This is the foot of a 33 kg robot arm that carries 12 kg, 1,000 a year, used indoors at IP54; it passes up to 530 N m, tilting or twisting, into a stand 250 mm square with four M10 bolts and two 6 mm pins on a 188 mm circle. Measured from the stand, the arm's first joint seats at 71.2 mm with a socket of 130 mm bore, 152 mm outside and 16.5 mm depth, clocked by a 5 mm dowel at 69.75 mm radius, and held by sixteen M5 screws in four rows at 90°, 12 mm apart in a row, which lean 20° downward and cross the bore about 6.5 mm above the seat. A cable socket with an M25 x 1.5 thread and a 30 mm collar enters from one side, and its wires, which rise through the middle, must be reachable from below. They are tied to a small nylon bridge, which one M3 screw holds from below, inside the foot, 60.75 mm from the axis.

The foot must be stiff, hollow and closed against splashes, so it is gravity die cast in A356 round a sand core, heat treated, then turned at both ends.

A cone, with walls about 7.6 mm thick, leads the load from the 152 mm seat to a foot 216 mm across. Tilting by 530 N m pulls the worst bolt with only about 1.7 kN. The bolts stand in recesses cut into the cone, which keeps the foot small.

On top, a spigot 13 mm high centres the joint and stays clear of the socket's floor. Its wall is 8.5 mm thick, to give the leaning M5 screws their thread, and an 11 mm ceiling carries it.

A flat-sided boss gives the cable socket a level seat, sunk about 7 mm. Below, a 136 mm opening lets a hand reach the wires. The recess round it takes a gasket and a cover that stays 2 mm clear of the stand.

The model, in CadQuery:

```python
"""Base."""

import math
import cadquery as cq

SHOULDER_HEIGHT = 165.2
LEAD_IN = 0.5
SLIP = 0.02  # off the radius of a spigot
SCREW_TILT, SCREW_ROWS, SCREW_WEB = 20, (45, 135, 225, 315), 3.5  # a coupling's screws lean so far, in four rows, with this much between their heads
HEAD_R = {3: 2.75, 4: 3.5, 5: 4.25}  # ISO 4762
CLEARANCE = {3: 3.4, 4: 4.5, 5: 5.5, 10: 11}
PITCH = {3: 0.5, 4: 0.7, 5: 0.8, 6: 1}
FOAM_GAP = 1
BAND_T = 1.5

# The shoulder joint, which sits on the base
NECK_R = 76
RING_H, BAND_H = 5, 11.5
SPIGOT_R, SPIGOT_BORE_R = 65, 56.5
SCREW, SCREWS = 5, 16
SOCKET_H = RING_H + BAND_H
SPIGOT_H = SOCKET_H - 0.7 * SCREW
SPIGOT_MID_R = (SPIGOT_R + SPIGOT_BORE_R) / 2
DOWEL_R = (SPIGOT_R + NECK_R - BAND_T) / 2
MOUTH_Z = -NECK_R - 1
OUT_Z = MOUTH_Z - 0.5 - SOCKET_H

BASE_H = SHOULDER_HEIGHT + OUT_Z
FOOT_R, FOOT_H = 108, 12
BOLT_CIRCLE_R, BOLT_RECESS_R = 94, 13
BOSS_X, BOSS_W, BOSS_H = 106, 56, 58
BASE_WALL, BASE_CEILING = 7, 11
BASE_CLOCK = 225  # how its coupling is turned
HATCH_R, GASKET_R, COVER_R, COVER_T, COVER_CIRCLE_R = 68, 72, 81, 2, 76
INLET_Z, INLET_THREAD, INLET_SUNK = 32, 25, 8


def tan(degrees):
    return math.tan(math.radians(degrees))


def polar(r, degrees, z=0):
    return (r * math.cos(math.radians(degrees)), r * math.sin(math.radians(degrees)), z)


def spaced(count, first=0):
    return [first + k * 360 / count for k in range(count)]


def chamfered(corners):
    """An outline of (r, z) corners; a third number chamfers that corner."""
    points = []
    for before, here, after in zip(corners[-1:] + corners[:-1], corners, corners[1:] + corners[:1]):
        if len(here) == 2:
            points.append(here)
            continue
        for other in (before, after):
            share = here[2] / math.dist(here[:2], other[:2])
            points.append((here[0] + (other[0] - here[0]) * share, here[1] + (other[1] - here[1]) * share))
    return points


def turned(corners):
    return cq.Workplane("XZ").polyline(chamfered(corners)).close().revolve(360, (0, 0, 0), (0, 1, 0))


def base_skin():
    skin = turned([(0, 0), (FOOT_R, 0), (FOOT_R - 0.5, FOOT_H), (FOOT_R - 3, FOOT_H + 1), (NECK_R, BASE_H), (0, BASE_H)])
    boss = (
        cq.Workplane(origin=(-BOSS_X / 2, 0, 0))
        .placeSketch(cq.Sketch().rect(BOSS_X, BOSS_W).vertices().fillet(8))
        .extrude(BOSS_H, taper=2)
        .faces(">Z").edges().fillet(4)
    )
    skin = skin.union(boss)
    low_d, high_d = 2 * BOLT_RECESS_R, 2 * (BOLT_RECESS_R + BASE_H * tan(3))
    recess = (
        cq.Workplane(origin=(BOLT_CIRCLE_R + 15, 0, FOOT_H + 2))
        .slot2D(30 + low_d, low_d)
        .workplane(offset=BASE_H)
        .slot2D(30 + high_d, high_d)
        .loft(ruled=True, combine=False)
    )
    for angle in spaced(4, 45):
        skin = skin.cut(recess.rotate((0, 0, 0), (0, 0, 1), angle))
    return skin


def coupling_screws():
    """The tapped holes in the spigot for screws whose heads lie wholly under a rubber band round the joint's socket. The screws of a row are parallel."""
    head_r, count = HEAD_R[SCREW], SCREWS // len(SCREW_ROWS)
    sunk = 0.4 * head_r
    lean = polar(1, SCREW_TILT)
    top_r, top_z = NECK_R - BAND_T - sunk, RING_H + (head_r + 0.5) / lean[0] - sunk * tan(SCREW_TILT)
    holes = []
    for k in range(count):
        y = (k - (count - 1) / 2) * (2 * head_r + SCREW_WEB)
        top_x, start_x, end_x = [math.sqrt(r ** 2 - y ** 2) for r in (top_r, SPIGOT_R + 0.3, SPIGOT_BORE_R - 1.5)]
        start_z = BASE_H + top_z - (top_x - start_x) * tan(SCREW_TILT)
        hole = (
            cq.Workplane(cq.Plane(origin=(start_x, y, start_z), xDir=(0, 1, 0), normal=(lean[0], 0, lean[1])))
            .workplane(offset=1)
            .circle(SCREW / 2)
            .extrude(-1 - (start_x - end_x) / lean[0])
        )
        holes += [hole.rotate((0, 0, 0), (0, 0, 1), BASE_CLOCK + angle) for angle in SCREW_ROWS]
    return holes


def spigot():
    return turned([(0, 0), (SPIGOT_R - SLIP, 0), (SPIGOT_R - SLIP, SPIGOT_H, LEAD_IN), (0, SPIGOT_H)])


def base_room():
    room = turned([(0, -30), (HATCH_R, -30), (HATCH_R, FOOT_H), (FOOT_R - BASE_WALL - 4, FOOT_H, 3), (NECK_R - 3, BASE_H - BASE_CEILING, 3),
                   (SPIGOT_BORE_R, BASE_H - BASE_CEILING), (SPIGOT_BORE_R, BASE_H + 45), (0, BASE_H + 45)])
    pillar = turned([(0, 0), (BOLT_RECESS_R + 6, 0), (BOLT_RECESS_R + 9, BASE_H), (0, BASE_H)])
    for angle in spaced(4, 45):
        room = room.cut(pillar.translate(polar(BOLT_CIRCLE_R, angle)))
    inlet_x = INLET_SUNK - BOSS_X
    pocket = cq.Workplane("YZ", origin=(inlet_x + 8, 0, INLET_Z)).rect(38, 36).extrude(35).edges("|X").fillet(8)
    inlet_wall = cq.Workplane("YZ", origin=(inlet_x, 0, INLET_Z)).circle(17).extrude(8)
    return room.union(pocket).cut(inlet_wall)


def base_holes():
    dowel_r, foot_dowel_r = SCREW / 2, 3
    dowel = turned([(0, 1), (dowel_r, 1), (dowel_r, -1.5 * SCREW), (0, -1.5 * SCREW - 0.6 * dowel_r)])
    foot_dowel = turned([(0, -1), (foot_dowel_r, -1), (foot_dowel_r, 7), (0, 7 + 0.6 * foot_dowel_r)])
    tap_r = 3 / 2
    core_r, core_z = tap_r - PITCH[3] / 2, 6.5 + 2 * PITCH[3]
    support = turned([(0, -1), (tap_r, -1), (tap_r, 6.5), (core_r, 6.5), (core_r, core_z), (0, core_z + 0.6 * core_r)])
    cover_screws = (
        cq.Workplane(origin=(0, 0, 2 * COVER_T - 1))
        .polarArray(COVER_CIRCLE_R, 0, 360, 4)
        .circle(tap_r)
        .extrude(FOOT_H - 2 * COVER_T + 1)
    )
    inlet = (
        cq.Workplane("YZ", origin=(-BOSS_X, 0, INLET_Z))
        .circle(32 / 2).extrude(INLET_SUNK)
        .union(cq.Workplane("YZ", origin=(-BOSS_X, 0, INLET_Z)).circle(INLET_THREAD / 2).extrude(INLET_SUNK + 8))
    )
    return [*coupling_screws(),
            dowel.translate(polar(DOWEL_R, BASE_CLOCK + 90, BASE_H)),  # between two rows of screws
            *[foot_dowel.translate(polar(BOLT_CIRCLE_R, angle)) for angle in (90, 270)],
            cover_screws,
            support.translate(polar(SPIGOT_MID_R, 105, BASE_H - BASE_CEILING)),
            inlet]


base = (
    base_skin()
    .union(spigot().translate((0, 0, BASE_H)))
    .cut(base_room())
    .cut(cq.Workplane().circle(COVER_R + 0.5).extrude(2 * COVER_T, both=True))
    .cut(cq.Workplane().circle(GASKET_R).extrude(2 * COVER_T + FOAM_GAP, both=True))
)
for hole in base_holes():
    base = base.cut(hole)

# bolt holes, spot faced
base = (
    base.copyWorkplane(cq.Workplane(origin=(0, 0, FOOT_H + 2)))
    .polarArray(BOLT_CIRCLE_R, 45, 360, 4)
    .cboreHole(CLEARANCE[10], 20, 1)
)

result = base
```
